One of two plates that hold a small spur gear train; this one also fixes the train in its plastic housing. Positions (x, y) are from the output shaft's axis.

- Shaft housing: 20 mm spigot at (0, 0), three M3 screws on a 29 mm circle at 100, 220 and 340 degrees. It brings about 190 N sideways, 16 mm in front of the plate.
- Flanged bush, 7 mm: (-14.10, -34.87).
- Fixed gear spindle, 4 mm end: (4.35, -27.66).
- Four spacers with 6 mm spigots, 2.2 long, each held by an M4 screw with an 8 mm head: (±25, 19) and (±25, -57).
- Housing posts with 3.5 mm screws: (±26.5, 36.5) and (±20, -73). They take 5 N m.
- Wires and plugs pass within x ±20, above y 26.4.
- Dry, greasy surroundings. Yearly: 10,000.

The plate's real work is to keep axes at exact distances, while its outline can be rough. So I stamp the outline and screw holes from galvanised sheet, then bore and ream all the seats in one set-up, measured from the output axis.

It is 2.5 mm thick. That is more than the spacers' 2.2 mm spigots, so a screw head clamps the plate and not the spigot's end.

The body is 64 mm wide. It runs out at the top in two ears and narrows at the bottom to reach the four posts, 120.5 mm in all. Between the ears a 42 mm gap leaves the wires and plugs open. The posts stand about 60 mm from their common centre, so 5 N m puts only 21 N on each.

Screw holes are 3.4 and 3.8 mm, with clearance, because the spigots do the locating. Each seat has a small lead-in on the side its part enters.

CAD program (FreeCAD, mm):

```python
"""Front plate.

The output shaft's axis is at (0, 16) here, so y is 16 more than in the brief. z = 0 is the face on the gears' side.
"""

import FreeCAD as App
import Part
from FreeCAD import Vector
from math import acos, atan2, cos, degrees, hypot, radians, sin, tan


def polar(radius, angle, centre=(0, 0)):
    return (centre[0] + radius * cos(radians(angle)), centre[1] + radius * sin(radians(angle)))


def bearing_of(a, b):
    return degrees(atan2(b[1] - a[1], b[0] - a[0]))


def about(centre, points):
    return [(centre[0] + x, centre[1] + y) for x, y in points]


OUTPUT = (0, 16)
BUSH_SPIGOT_D = 20
BUSH_PCD = 29
BUSH_SCREW_ANGLE = 100  # keeps the heads clear of the second wheel
BUSH_SCREWS = [polar(BUSH_PCD / 2, BUSH_SCREW_ANGLE + 120 * k) for k in range(3)]
STAGE_1, STAGE_2, STAGE_3 = (12, 48, 0.5, 0.4), (12, 54, 0.6, 0.4), (14, 56, 0.8, 0.3)
CENTRES = [(z1 + z2) * m / 2 for z1, z2, m, _ in (STAGE_1, STAGE_2, STAGE_3)]
MOTOR, FIRST_BEARING = (0, -24), 160
FIRST = polar(CENTRES[0], FIRST_BEARING, MOTOR)
SPAN = hypot(FIRST[0] - OUTPUT[0], FIRST[1] - OUTPUT[1])
SECOND = polar(CENTRES[2], bearing_of(OUTPUT, FIRST) + degrees(acos((CENTRES[2] ** 2 + SPAN ** 2 - CENTRES[1] ** 2) / (2 * CENTRES[2] * SPAN))), OUTPUT)
FLANGE_BUSH_D = 7
PLATE_T = 2.5
PLATE_X = 32
PLATE_Y = (-48, 42)
PLATE_R = 7
SPACERS = [(sx * (PLATE_X - PLATE_R), y) for sx in (1, -1) for y in (PLATE_Y[0] + PLATE_R, PLATE_Y[1] - PLATE_R)]
SPACER_SPIGOT_D = 6
M3_CLEAR = 3.4
SPINDLE_END_D = 4
TOP_POST, BOTTOM_POST = (26.5, 52.5), (20, -57)
POSTS = [(sx * x, y) for x, y in (TOP_POST, BOTTOM_POST) for sx in (1, -1)]
POST_HOLE_D = 3.8
PLATE_EAR = 5.5  # metal round a post's screw
SEAT_LEAD_IN, SPIGOT_LEAD_IN = 0.3, 0.5  # the larger one clears the R0.4 at the foot of a turned spigot
COMMON_SEATS = [(FIRST, FLANGE_BUSH_D), (SECOND, SPINDLE_END_D)] + [(at, SPACER_SPIGOT_D) for at in SPACERS]
FRONT_SEATS = [(OUTPUT, BUSH_SPIGOT_D, PLATE_T, SPIGOT_LEAD_IN)] + [(*seat, 0, SEAT_LEAD_IN) for seat in COMMON_SEATS]
FRONT_HOLES = [(at, M3_CLEAR) for at in about(OUTPUT, BUSH_SCREWS)] + [(at, POST_HOLE_D) for at in POSTS]
REAR_CORNERS = [(PLATE_X, y, PLATE_R) for y in PLATE_Y]
FRONT_CORNERS = [(BOTTOM_POST[0] + PLATE_EAR - 1, BOTTOM_POST[1] - PLATE_EAR, PLATE_EAR), REAR_CORNERS[0],
                 (PLATE_X, TOP_POST[1] + PLATE_EAR, 5), (TOP_POST[0] - PLATE_EAR, TOP_POST[1] + PLATE_EAR, 5), (TOP_POST[0] - PLATE_EAR, PLATE_Y[1], 2)]


def all_corners(half):
    return half + [(-x, y, r) for x, y, r in half[::-1]]


def rounded_outline(corners):
    """Closed wire through the corners (x, y, radius), each one rounded."""
    points = [Vector(x, y, 0) for x, y, _ in corners]
    arcs = []
    for i, (_, _, r) in enumerate(corners):
        corner = points[i]
        to_last = (points[i - 1] - corner).normalize()
        to_next = (points[(i + 1) % len(points)] - corner).normalize()
        half_angle = to_last.getAngle(to_next) / 2
        setback = r / tan(half_angle)
        middle = (to_last + to_next).normalize() * (r / sin(half_angle) - r)
        arcs.append((corner + to_last * setback, corner + middle, corner + to_next * setback))
    edges = []
    for i, (start, middle, end) in enumerate(arcs):
        edges.append(Part.LineSegment(arcs[i - 1][2], start).toShape())
        edges.append(Part.Arc(start, middle, end).toShape())
    return Part.Wire(edges)


corners = FRONT_CORNERS
seats = FRONT_SEATS
holes = FRONT_HOLES

plate = Part.Face(rounded_outline(all_corners(corners))).extrude(Vector(0, 0, PLATE_T))
for at, d, *_ in seats + holes:
    plate = plate.cut(Part.makeCylinder(d / 2, PLATE_T, Vector(*at, 0)))
for at, d, entry, lead_in in seats:
    inward = Vector(0, 0, -1 if entry else 1)
    plate = plate.cut(Part.makeCone(d / 2 + lead_in, d / 2, lead_in, Vector(*at, entry), inward))

result = plate
Part.show(result)
```
